This part closes the rear part of the top of a driverless vehicle's battery bay, whose front stays open to reach the battery's plug, ties its walls together and carries the mast of the navigation laser. Measured from the bumper's face and the centre line, it rests on a cross wall at x 762 to 782 and on two side columns at y ±480 to ±490 that run back from x 574, all with their tops at one level. It meets a rear wall's front face at x 839 and, between x 568 and 610, the side plates' inner faces at y ±490. The mast's two feet, at x 769 to 837 and y ±309 to ±425, take M8 screws at x 787 and 819, y ±325 and ±409, which reach 12 mm below the feet; allow for a 300 N knock at the mast's top, 1.05 m up. Indoor use, 40 a year.

The job is a flat tie with eight threads, so I laser-cut one S355 plate, 265 x 980 mm, and weld it to all its neighbours. It starts at x 574, level with the columns' front ends, and so laps each side plate by 36 mm. The weld to the rear wall runs along the plate's top and leaves out y ±300 to ±435, as the feet end only 2 mm from that wall. The cross wall is welded from the front only, as the threads at x 787 come out 1 mm behind it.

A 300 N knock gives 315 N m at the feet, 158 each. Over the 32 mm between screw rows that is 4.9 kN, or 2.5 kN a screw. At 12 mm the plate gives an M8 thread one and a half diameters, which carries this without nuts in a closed space. The feet stand over the gap between cross wall and rear wall, only 57 mm wide. Behind each foot the plate's rear edge is unwelded for 135 mm, and the knock puts 158 N m over 57 mm, or 2.8 kN, on it. A strip 57 mm wide, taken as merely resting on the weld at both ends, then sees 68 MPa and gives 0.1 mm, so the plate hardly bends there.

The threads are drilled and tapped in the flat blank. Its outline gets a 0.3 mm break by hand, and it is powder coated after welding.

CAD program (CadQuery, mm):

```python
"""Roof."""

import cadquery as cq

SIDES = (-1, 1)  # left, right
EDGE_BREAK = 0.3  # of the cut edges that a hand meets, on blanks too large to tumble; bevelled at the bench
SIDE_Y, SIDE_T = 500, 10
INNER_Y = SIDE_Y - SIDE_T
TAB_X = (568, 610)  # the side plate's tab over the battery; the column's band and the roof lap it from inside
REAR_X, REAR_T = 847, 8
ROOF_Z, ROOF_T = 1135, 12
GANTRY_X = 803
GANTRY_Y = 367
GANTRY_HOLES = [(a * 16, b * 42) for a in SIDES for b in SIDES]

GANTRY_SCREWS = [(GANTRY_X + x, s * GANTRY_Y + y) for s in SIDES for x, y in GANTRY_HOLES]

front_x = TAB_X[0] + 6

result = (
    cq.Workplane("XY", origin=(front_x, 0, ROOF_Z - ROOF_T))
    .box(REAR_X - REAR_T - front_x, 2 * INNER_Y, ROOF_T, centered=(False, True, False))
    .faces("|Z")
    .edges()
    .chamfer(EDGE_BREAK)
    .faces(">Z")
    .workplane(origin=(0, 0, ROOF_Z))
    .pushPoints(GANTRY_SCREWS)
    .hole(8)
)
```
